This block carries the pivots and thrust bearings of an electric linear actuator, between brackets 113 mm apart. Datum: front joint face on the screw's axis, x sideways, y up.

- Front: 80 mm square tube with a 70 mm seat 7.5 deep; four M8 rods on a 64 mm square, entering 16 mm; stop ring 58 x 46 x 6 with a 59 mm bead, its free face 10 mm ahead; 44 mm ball nut reaching 4 mm behind the datum.
- Rear, joint at 52 mm: motor housing with 100 mm seat, M6 threads at (−49, 31) and each quarter turn from it, 4 mm dowel at (30, −49).
- Bearing pair: 47 mm outside, from 14 to 42 mm. Its retainer has a 47 mm nose 4 long, a 76 x 8 mm flange and six M5 x 20 screws on 62 mm.
- Two steel pivot pins at 26 mm, shanks 18.07 x 27 mm.

Thrust is 11.7 kN either way, up to 7.8 on one pin, at up to 90 °C, IP65. 400 a year.

The pins decide the metal. An 18.07 mm shank in an 18 mm hole presses on it with about 150 to 170 MPa. With the hoop tension, that stresses the rim to 290 to 300 MPa. 6061 yields near 275; 7075-T6 near 500. At 90 °C the hole grows 0.014 mm more than the pin, so the grip stays.

The 27 mm seats end 5.5 mm short of the bearing bore. Motor spigot and bearing seat are turned in one chucking, so screw and motor share an axis; the outline is milled afterwards.

A pushing rod loads the retainer, so its six M5 threads lie in full metal around the bearings. The flange's floor is at 45.4 mm, 0.6 clear of the flange, so the nose clamps the outer rings.

Each spigot is 7 mm long with an O-ring groove. Four pockets, one in each arm of the cross-shaped outline, sink the motor screws 17 mm and open to the front for a key.

CAD program (CadQuery, mm):

```python
"""Trunnion block."""

from math import cos, hypot, radians, sin, tan
import cadquery as cq

EDGE, SEAM = 0.5, 0.3            # lead-in on shafts and bores; broken edge of seams and of narrow shoulders
PITCH = {3: 0.5, 4: 0.7, 5: 0.8, 6: 1, 8: 1.25}
CLEARANCE = {3: 3.4, 4: 4.5, 5: 5.5, 6: 6.6, 8: 9}
RUN_OUT = 2                      # pitches by which a tap drill goes past the thread
DRILL_ANGLE = 140
SLIP = 0.05
SPIGOT_L = 7
GLAND_AT, GLAND_W, GLAND_DEPTH = 2, 2.8, 1.5
BLOCK_L = 52
FRAME_W, ARM_W, NOTCH_R, ARM_R = 112, 74, 8.5, 1.5     # cross-shaped outline of block and motor
BUFFER_D = 58
BUFFER_SEAT = 3
BEAD_D, BEAD_W = BUFFER_D + 1, 1.5                      # its bead snaps into an undercut
TUBE_PILOT = 70
TIE_D = 8
TIE_SQUARE = 64
TIE_DEPTH = 16
PIN_D = 18
PIN_SEAT = 27                                               # pressed in to the floor; 100 MPa at the mouth with 7.8 kN on one pin
BOLT_AT = (-49, 31)
BOLT_POCKET = (-42, 25)
BOLT_POCKET_R = 5
BOLT_POCKET_DEPTH = 17
BEARING_D = 47
BEARING_W = 14
BEARING_SHOULDER = 40
NUT_ROOM = 46
NUT_ROOM_AT = 6
THRUST_AT = 14
RETAINER_T = 8
RETAINER_NOSE = 4
RETAINER_PCD = 62
RETAINER_ROOM = 78
RETAINER_SCREW_L = 20
RETAINER_AT = THRUST_AT + 2 * BEARING_W + RETAINER_NOSE
RETAINER_FLOOR = RETAINER_AT - 0.6                          # the flange stands clear, so that the nose clamps the outer rings
MOTOR_PILOT = 100
DOWEL_HOLE = 4.2
DOWEL_HOLE_L = 5
FRONT_DOWEL = (30, -49)


def grid(across, high):
    return [(sx * across / 2, sy * high / 2) for sx, sy in ((1, 1), (-1, 1), (-1, -1), (1, -1))]


def polar(r, angle):
    return r * cos(radians(angle)), r * sin(radians(angle))


def circle_of(count, d, first):
    return [polar(d / 2, first + 360 * k / count) for k in range(count)]


def pinwheel(x, y):
    return [(x, y), (-y, x), (-x, -y), (y, -x)]


def contour(start, *steps, bore=False, ends=(EDGE, EDGE)):
    """Points (r, z) of a stepped shaft or bore. A step is (diameter, z where it ends); outer corners are chamfered."""
    side, points = -1 if bore else 1, []
    for k, (d, end) in enumerate(steps):
        r = d / 2
        first = min(EDGE, max(side * (r - steps[k - 1][0] / 2), 0)) if k else ends[0]
        last = min(EDGE, max(side * (r - steps[k + 1][0] / 2), 0)) if k + 1 < len(steps) else ends[1]
        for point in ((r - side * first, start), (r, start + first), (r, end - last), (r - side * last, end)):
            if not points or hypot(point[0] - points[-1][0], point[1] - points[-1][1]) > 1e-6:
                points.append(point)
        start = end
    return points


def half_section(outside, inside=None):
    """The face between two contours, to be revolved about Z."""
    inside = inside or [(0, outside[0][1]), (0, outside[-1][1])]
    return cq.Workplane("XZ").polyline([*outside, *inside[::-1]]).close()


def band(d0, d1, z0, z1):
    """The section of a plain ring or groove."""
    return half_section([(max(d0, d1) / 2, z0), (max(d0, d1) / 2, z1)], [(min(d0, d1) / 2, z0), (min(d0, d1) / 2, z1)])


def spigot(pilot, face, way, play=SLIP):
    """Contour of a spigot that stands out from a face, to the rear (1) or the front (-1)."""
    if way > 0:
        return contour(face, (pilot - play, face + SPIGOT_L), ends=(0, EDGE))
    return contour(face - SPIGOT_L, (pilot - play, face), ends=(EDGE, 0))


def gland(pilot, face, way):
    """Its O-ring groove: mouth, root, from, to."""
    return pilot, pilot - 2 * GLAND_DEPTH, *sorted((face + way * GLAND_AT, face + way * (GLAND_AT + GLAND_W)))


def undercut(floor, way):
    """Groove for a buffer's bead, from the floor of its recess to the rear (1) or the front (-1)."""
    return BUFFER_D - 1, BEAD_D + 0.2, *sorted((floor, floor + way * BEAD_W))


def drill_point(d):
    return d / 2 / tan(radians(DRILL_ANGLE / 2))


def drilled(d, depth):
    """The room of a blind hole, from z = 0 down."""
    return half_section([(d / 2, 0), (d / 2, -depth), (0, -depth - drill_point(d))], [(0, 0)]).revolve()


def tapped(d, depth):
    """The room of a blind tapped hole, from z = 0 down."""
    pitch = PITCH[d]
    thread = cq.Workplane("XY").circle(d / 2).extrude(-depth)
    return drilled(d - pitch, depth + RUN_OUT * pitch).union(thread)


def frame(length):
    """A length of the cross-shaped outline, its edges broken at both seams."""
    notches = cq.selectors.BoxSelector((-ARM_W / 2 - 1, -ARM_W / 2 - 1, 0), (ARM_W / 2 + 1, ARM_W / 2 + 1, length))
    return (
        cq.Workplane("XY")
        .rect(FRAME_W, ARM_W)
        .extrude(length)
        .union(cq.Workplane("XY").rect(ARM_W, FRAME_W).extrude(length))
        .faces("<X or >X or <Y or >Y")
        .edges("|Z")
        .fillet(ARM_R)
        .edges("|Z")
        .edges(notches)
        .fillet(NOTCH_R)
        .faces("<Z or >Z")
        .edges()
        .chamfer(SEAM)
    )


TIE_HOLES = grid(TIE_SQUARE, TIE_SQUARE)
BOLT_HOLES = pinwheel(*BOLT_AT)
RETAINER_HOLES = circle_of(6, RETAINER_PCD, 30)
BLOCK_FRONT_SPIGOT, BLOCK_FRONT_GLAND = spigot(TUBE_PILOT, 0, -1), gland(TUBE_PILOT, 0, -1)
BLOCK_REAR_SPIGOT, BLOCK_REAR_GLAND = spigot(MOTOR_PILOT, BLOCK_L, 1), gland(MOTOR_PILOT, BLOCK_L, 1)
BLOCK_BORE = contour(-SPIGOT_L, (BUFFER_D, BUFFER_SEAT - SPIGOT_L), (NUT_ROOM, NUT_ROOM_AT), (BEARING_SHOULDER, THRUST_AT), (BEARING_D, RETAINER_FLOOR),
                     (RETAINER_ROOM, BLOCK_L + SPIGOT_L), bore=True)
BLOCK_UNDERCUT = undercut(BUFFER_SEAT - SPIGOT_L, -1)
TIE_TAP, RETAINER_TAP = TIE_DEPTH + 2, RETAINER_SCREW_L - RETAINER_T + 2

block = frame(BLOCK_L)

# One pocket in each arm, all turned the same way round
bolt_pocket = (
    cq.Workplane("XY")
    .box(22, 19, BOLT_POCKET_DEPTH, centered=False)
    .edges("|Z")
    .fillet(BOLT_POCKET_R)
    .translate((BOLT_POCKET[0] - 22, BOLT_POCKET[1], 0))
)
for turn in range(4):
    block = block.cut(bolt_pocket.rotate((0, 0, 0), (0, 0, 1), 90 * turn))

block = block.union(half_section(BLOCK_FRONT_SPIGOT).revolve())
block = block.union(half_section(BLOCK_REAR_SPIGOT).revolve())
for room in (half_section(BLOCK_BORE), band(*BLOCK_FRONT_GLAND), band(*BLOCK_REAR_GLAND), band(*BLOCK_UNDERCUT)):
    block = block.cut(room.revolve())

block = block.cut(cq.Workplane("XY").pushPoints(BOLT_HOLES).circle(CLEARANCE[6] / 2).extrude(BLOCK_L))

tie_hole = tapped(TIE_D, TIE_TAP).rotate((0, 0, 0), (1, 0, 0), 180)
for x, y in TIE_HOLES:
    block = block.cut(tie_hole.translate((x, y, 0)))

retainer_hole = tapped(5, RETAINER_TAP)
for x, y in RETAINER_HOLES:
    block = block.cut(retainer_hole.translate((x, y, RETAINER_FLOOR)))

block = block.cut(drilled(DOWEL_HOLE, DOWEL_HOLE_L).translate((*FRONT_DOWEL, BLOCK_L)))

pin_hole = half_section([(PIN_D / 2, -PIN_SEAT), (PIN_D / 2, -EDGE), (PIN_D / 2 + EDGE, 0)]).revolve()
for side in (-1, 1):
    block = block.cut(pin_hole.rotate((0, 0, 0), (0, 1, 0), 90 * side).translate((side * FRAME_W / 2, 0, BLOCK_L / 2)))

result = block
```
